Barrel of a double-acting compact air cylinder, 3,000 a year. Depths are from the front mounting face; the rear one is at 64.5 mm.

- Piston: 31.5 mm, its seal made for a 32 mm bore but 33 mm across when free. It enters from the front; the seal works from 12.7 mm inward.
- Covers: 33.9 mm flanges at 4.3 to 8.2 and 56.3 to 60.2 mm, with 1 mm O-rings, held by DIN 472 34 × 1.5 circlips.
- G1/8 ports on one side, at 9.5 and 55 mm, feeding the space just inside each cover.
- Brackets: M6 on a 34 mm square at both ends, or M4 right through.
- Switches: round 4 mm, and flat (8.15 mm mouth, 9.4 mm under one lip, 2.5 mm deep).
- Loads: 15 bar; 2.3 kN inward on the rear cover, 2.9 kN outward on either.
- Room: 50 × 55 mm.

Switch slots run the full length, so the body is a 6063-T6 extrusion, then bored, drilled, tapped, honed and hard anodised for a wearing surface. It is 44 mm square. A 6 mm rib adds depth for the port threads; their floors still lie only about 0.7 mm above the cover's seat at the thinnest point.

Each end has a 34 mm seat, 8.2 mm deep. The circlip groove leaves 2.6 mm of metal outside it: the circlip covers five sixths of the circle, so 2.9 kN over 5/6 × π × 35.7 × 2.6 mm is about 12 MPa in shear. Cones at the mouth and behind the groove lead the O-rings in.

At the front, a 33.2 mm relief carries the free piston seal past the 3 mm port throat, then a cone closes it to 32 mm. The rear has no relief, so its shoulder keeps about 66 mm² under the cover, and 2.3 kN gives about 35 MPa.

The model, in build123d:

```python
"""Body. z = 0 is the front face, where the piston goes in; the rear seat keeps a wide shoulder for the inward load on its cover."""

from build123d import *

BORE = 32
STROKE = 30
EDGE = 0.3  # broken edges and small lead-ins
FINE_EDGE = 0.2  # beside narrow shoulders
TAP_LEAD = 1.5  # pitches that a form E bottoming tap runs past the full thread
SQUARE = 44
HEIGHT = 50
CORNER = 1.5
SECTION_R = 0.4
RIB_TOP_W, RIB_W, RIB_NECK_W = 15, 18.3, 16.6
RIB_NECK_H, RIB_EAVE_H = 1.6, 2.4
SLOT_MOUTH, SLOT_W, SLOT_DEPTH, SLOT_LIP, SLOT_FIN = 17.8, 20.3, 2.5, 1.2, 1.5
C_SLOT_MOUTH, C_SLOT_SPACING = 2.7, 21
C_SLOT_D, C_SLOT_DEPTH = 4.2, 2.4  # C-slots for round 4 mm switches
BODY_L = 34.5 + STROKE
SEAT_D = 34  # the covers' seats
LEAD_IN_L, LEAD_IN = 1.1, 0.4  # 20 degree cones that ease the seals in, at the mouth and again behind the circlip groove
ENTRY_D, ENTRY_DEPTH = 33.2, 11.2  # the piston goes in from the front, where this relief carries its seal clear of the throat
CLIP_GROOVE_D, CLIP_GROOVE_W, CLIP_LAND = 35.7, 1.7, 2.6  # DIN 472 groove, 1.6 H13 wide once anodised, and edge margin for a 34 bore
MOUNT_SPACING, MOUNT_HOLE_D = 34, 5.2
MOUNT_THREAD, MOUNT_PITCH, MOUNT_THREAD_DEPTH = 6, 1, 16  # M6 from both ends
MOUNT_CBORE_D, MOUNT_CBORE_DEPTH = 8.2, 5.5
PORT_INSET = 9.5
PORT_THREAD, PORT_PITCH = 9.728, 0.907
PORT_THREAD_DEPTH = 7.4
PORT_DRILL_D, PORT_DEPTH = 8.8, 10.2
PORT_MOUTH_D = 10.2  # 90 degree countersink
THROAT_D = 3
FLANGE_T = 3.9
HALF = SQUARE / 2
RIB_TOP = HEIGHT - HALF
PORT_PLACES = (PORT_INSET, BODY_L - PORT_INSET)
PORT_TAP_DEPTH = PORT_THREAD_DEPTH + TAP_LEAD * PORT_PITCH
MOUNT_TAP_DEPTH = MOUNT_THREAD_DEPTH + TAP_LEAD * MOUNT_PITCH
CLIP_DEPTH = CLIP_LAND + CLIP_GROOVE_W
SEAT_DEPTH = CLIP_DEPTH + FLANGE_T
STANDING = (Align.CENTER, Align.CENTER, Align.MIN)
CUT = Mode.SUBTRACT


def disc(d, z, length, mode=Mode.ADD):
    """A round step or bore on the axis, from z upward."""
    with Locations((0, 0, z)):
        Cylinder(d / 2, length, align=STANDING, mode=mode)


def taper(d_low, d_high, z, length, mode=Mode.ADD):
    """A cone on the axis, from z upward."""
    with Locations((0, 0, z)):
        Cone(d_low / 2, d_high / 2, length, align=STANDING, mode=mode)


def body_section():
    """The outline of the extrusion, with the port rib toward +y."""
    with BuildSketch(mode=Mode.PRIVATE) as section:
        Rectangle(SQUARE, SQUARE)
        chamfer(section.vertices(), CORNER)
        flank = [(RIB_NECK_W / 2, HALF), (RIB_NECK_W / 2, HALF + RIB_NECK_H), (RIB_W / 2, HALF + RIB_EAVE_H), (RIB_TOP_W / 2, RIB_TOP)]
        Polygon(*flank, *[(-x, y) for x, y in reversed(flank)], align=None)
        outward = (Align.MIN, Align.CENTER)
        with PolarLocations(HALF - SLOT_DEPTH, 3, start_angle=180, angular_range=270):
            Rectangle(SLOT_DEPTH, SLOT_MOUTH, align=outward, mode=CUT)
            Rectangle(SLOT_DEPTH - SLOT_LIP, SLOT_W, align=outward, mode=CUT)
            Rectangle(SLOT_DEPTH, SLOT_FIN, align=outward)
        with Locations((0, HALF - C_SLOT_DEPTH)), GridLocations(C_SLOT_SPACING, 0, 2, 1):
            Circle(C_SLOT_D / 2, mode=CUT)
            Rectangle(C_SLOT_MOUTH, C_SLOT_DEPTH, align=(Align.CENTER, Align.MIN), mode=CUT)
        fillet(section.vertices(), SECTION_R)
    return section.sketch


ends = (Plane.XY, Plane((0, 0, BODY_L), x_dir=(-1, 0, 0), z_dir=(0, 0, -1)))
with BuildPart() as body:
    extrude(body_section(), BODY_L)
    chamfer([e for face in body.faces().filter_by(Plane.XY) for e in face.edges()], EDGE)
    Hole(BORE / 2)
    with Locations(*ends):
        disc(SEAT_D, 0, SEAT_DEPTH, CUT)
        disc(CLIP_GROOVE_D, CLIP_LAND, CLIP_GROOVE_W, CUT)
        for depth in (0, CLIP_DEPTH):
            taper(SEAT_D + 2 * LEAD_IN, SEAT_D, depth, LEAD_IN_L, CUT)
        with GridLocations(MOUNT_SPACING, MOUNT_SPACING, 2, 2):
            disc(MOUNT_CBORE_D, 0, MOUNT_CBORE_DEPTH, CUT)
            disc(MOUNT_THREAD, 0, MOUNT_TAP_DEPTH, CUT)
    disc(ENTRY_D, 0, ENTRY_DEPTH, CUT)
    taper(ENTRY_D, BORE, ENTRY_DEPTH, LEAD_IN_L, CUT)
    taper(BORE, BORE + 2 * FINE_EDGE, BODY_L - SEAT_DEPTH - FINE_EDGE, FINE_EDGE, CUT)
    with GridLocations(MOUNT_SPACING, MOUNT_SPACING, 2, 2):
        Hole(MOUNT_HOLE_D / 2)
    with Locations(*[Plane((0, RIB_TOP, z), z_dir=(0, -1, 0)) for z in PORT_PLACES]):
        disc(PORT_THREAD, 0, PORT_TAP_DEPTH, CUT)
        taper(PORT_MOUTH_D, PORT_DRILL_D, 0, (PORT_MOUTH_D - PORT_DRILL_D) / 2, CUT)
        disc(PORT_DRILL_D, 0, PORT_DEPTH, CUT)
        disc(THROAT_D, 0, RIB_TOP, CUT)

result = body.part
```
